First of three filters in a robot vacuum: it keeps hair and fluff in the dirt room, so that the finer filters above last longer. The owner lifts it out with its frame and rinses it.

- It lies in a well, 77.6 x 81.6 mm at the bottom, on a ledge round an opening of 71 x 75 mm.
- A polypropylene frame, 76.4 x 80.4 mm and 1.5 mm thick, lies on top, and the mesh is fixed to its underside. The frame has four windows of 33 x 36 mm, and its corners have a radius of 2 mm.
- Air flows upward through mesh and frame. If the mesh clogs, it sees the blower's full 1,000 Pa.

150,000 a year, plus spares.

Rinsing and hair call for a woven fabric. It is cut from sheet on a steel-rule die, which suits a plain rounded rectangle.

At 76 x 80 mm it ends 0.2 mm inside the frame's edge, so no threads stick out and rub on the well when it is lifted. It still overlaps the ledge by 2.5 mm all round, and dirt cannot slip past its edge.

The fabric is 0.5 mm thick and needs no stiffness of its own. A clogged mesh is pushed up with 71 x 75 x 0.001 = 5.3 N. That presses it against the frame's bars, where no free span is larger than 33 x 36 mm, and does not pull on the weld that holds it there.

The model, in CadQuery:

```python
"""Filter mesh."""

import cadquery as cq

FILTER = (46, 124, -14, 68)
MESH_T = 0.5


def filter_outline(grow, r=2):
    x0, x1, y0, y1 = FILTER
    return (
        cq.Sketch()
        .push([((x0 + x1) / 2, (y0 + y1) / 2)])
        .rect(x1 - x0 + 2 * grow, y1 - y0 + 2 * grow)
        .reset()
        .vertices()
        .fillet(r)
    )


mesh = cq.Workplane("XY").placeSketch(filter_outline(-1)).extrude(MESH_T)

result = mesh
```
